Links a press lever to its pressing plate; 30,000 a year. Datum: the pivot axis. The plate's flat top, 35 mm across, is 85.3 mm below it.

The pivot is a 5.9 mm pin in two flanged bushes, 8 mm outside, with flanges 1 mm thick. They run inside a channel 29.6 mm wide. A 20 mm handle tube crosses the pin at the middle. The force is 573 N downward, not always central.

The part must also hold the plate in two positions. Swung 46° back from pressing, it rests flat on the channel's web, whose inner face is 14.8 mm above the axis. Swung 27° forward, it clicks onto two pips, 1.1 mm high, 12.5 mm ahead of the axis and 11.5 mm below it, measured along a lever that points 3° up in pressing. The pips' side walls are 27.3 mm apart. Juice runs over it.

The handle tube occupies the middle, so the load goes round it in two legs. A U strap of 1.5 mm 304 does this in one piece. It is 26.6 mm wide, which leaves 0.5 mm beside each bush flange.

The legs are 21 mm wide and flare to a 32 mm foot, which is spot welded to the plate. Stress is low, about 11 MPa at the detent holes. A pressed rib stiffens each leg sideways against off-centre fruit.

Each leg has a heel at the top. Its face is angled so that it lies flat on the web at 46°. A 3.2 mm hole in each leg, 17 mm from the pivot, meets its pip at 27° the other way. The pips stand 0.75 mm into the legs' path, so the legs spring inward and click.

Progressive die, tumbled, passivated after welding.

The part in CadQuery (millimetres):

```python
"""Stem. U strap with a rib in each leg; the heels point to +x. Origin: its underside."""

from math import cos, radians, sin
import cadquery as cq

BASE_T = 1
DECK_T = 1.5
LEVER_T = 1.2
STEM_T = 1.5
BEND_R = 1.5  # inside radius of the bends
STEM_BEND = BEND_R + STEM_T  # outside radius
BUSH_D = 8
BUSH_T = 1
POST_L = 144
FOOT_H = 10
BASE_Z = FOOT_H + BASE_T
WALL_H = POST_L + DECK_T
DECK_Z = BASE_Z + WALL_H
HINGE_UP = 29.5
REST = 3
LEVER_W = 32
LEVER_H = 32
WEB_IN = LEVER_H / 2 - LEVER_T
PIN_AT = 67
SIDE_PLAY = 0.5
FORK_W = LEVER_W - 2 * (LEVER_T + BUSH_T + SIDE_PLAY)  # over the stem's two legs
CUP_DEPTH = 62
CUP_T = 0.5
FILTER_T = 1
PLATE_T = 1.2
PLATE_RISE = 7
STEM_W, RIB_W, RIB_H, RIB_TOP = 21, 3, 1.5, 26  # RIB_TOP: below the pin
STEM_FOOT, STEM_FLARE, RIB_FOOT, STEM_PILOT = 32, 20, 14, 4  # the legs widen to the foot
STEM_HEAD_R, HEEL, HEEL_ROOT, HEEL_R = 9, 15, 10, 3  # the heels carry the raised plate so that it enters along the cup's rear wall
PIP_AT = (12.5, 11.5)
PIP_HOLE = 3.2
FILTER_Z = DECK_Z - CUP_DEPTH + CUP_T
PLATE_Z = FILTER_Z + FILTER_T
STEM_Z = PLATE_Z + PLATE_RISE + PLATE_T
HINGE_Z = DECK_Z + HINGE_UP
PIN_Z = HINGE_Z + PIN_AT * sin(radians(REST))
STEM_L = PIN_Z - STEM_Z
SWING_BACK, PARK = 46, 27  # the heels lie flat on the web; swung the other way, the plunger clicks onto the pips


def both_sides(half):
    """A symmetric outline from its +x half."""
    return half + [(-x, *rest) for x, *rest in reversed(half)]


def on_stem(ahead, below, swing):
    """Where a point of the lever, ahead of and below the plunger's pin, lies on a stem leg at that swing."""
    turn = radians(-swing - REST)
    return below * sin(turn) - ahead * cos(turn), STEM_L - ahead * sin(turn) - below * cos(turn)


STEM_SHIN = [(STEM_FOOT / 2, 0), (STEM_FOOT / 2, STEM_BEND), (STEM_W / 2, STEM_FLARE, STEM_FLARE)]
HEEL_FACE = [on_stem(-behind, -WEB_IN, SWING_BACK) for behind in (HEEL, 1)]
STEM_LEG = [
    *STEM_SHIN,
    (STEM_W / 2, STEM_L - HEEL_ROOT, HEEL_R),
    *[(*at, HEEL_R) for at in HEEL_FACE],
    (-STEM_W / 2, HEEL_FACE[1][1], STEM_HEAD_R),
    *both_sides(STEM_SHIN)[3:],
]
STEM_HOLES = [(0, STEM_L, BUSH_D), (*on_stem(*PIP_AT, -PARK), PIP_HOLE)]


def outline(corners, holes=()):
    """A side view from corners (x, z) or (x, z, radius), with round holes, run across the whole stem."""
    face = cq.Workplane("XZ").polyline([corner[:2] for corner in corners]).close().extrude(FORK_W, both=True)
    for x, z, *radius in corners:
        if radius:
            face = face.edges(cq.selectors.NearestToPointSelector((x, 0, z))).fillet(radius[0])
    for x, z, d in holes:
        face = face.cut(cq.Workplane("XZ").center(x, z).circle(d / 2).extrude(FORK_W, both=True))
    return face


def make_strap():
    """The bent U, wider and taller than the stem."""
    side, top = FORK_W / 2, STEM_L + STEM_W
    return (
        cq.Workplane("YZ")
        .moveTo(side, top)
        .lineTo(side, STEM_BEND)
        .tangentArcPoint((-STEM_BEND, -STEM_BEND))
        .lineTo(STEM_BEND - side, 0)
        .tangentArcPoint((-STEM_BEND, STEM_BEND))
        .lineTo(-side, top)
        .lineTo(STEM_T - side, top)
        .lineTo(STEM_T - side, STEM_BEND)
        .tangentArcPoint((BEND_R, -BEND_R))
        .lineTo(side - STEM_BEND, STEM_T)
        .tangentArcPoint((BEND_R, BEND_R))
        .lineTo(side - STEM_T, top)
        .close()
        .extrude(STEM_FOOT, both=True)
    )


def make_rib(sunk):
    """Outside (sunk = 0) or inside (sunk = STEM_T) of a stem leg's rib, on the leg at +y."""
    length = STEM_L - RIB_TOP - RIB_FOOT
    return (
        cq.Workplane("XZ", origin=(0, FORK_W / 2 - STEM_T + sunk, RIB_FOOT + length / 2))
        .slot2D(length + 2 * RIB_H, RIB_W + 2 * RIB_H, 90)
        .extrude(RIB_H, taper=45)
    )


stem = make_strap().intersect(outline(STEM_LEG, STEM_HOLES))
stem = stem.cut(cq.Workplane("XY").circle(STEM_PILOT / 2).extrude(STEM_T))
for angle in (0, 180):
    stem = stem.union(make_rib(0).rotate((0, 0, 0), (0, 0, 1), angle))
    stem = stem.cut(make_rib(STEM_T).rotate((0, 0, 0), (0, 0, 1), angle))

result = stem
```
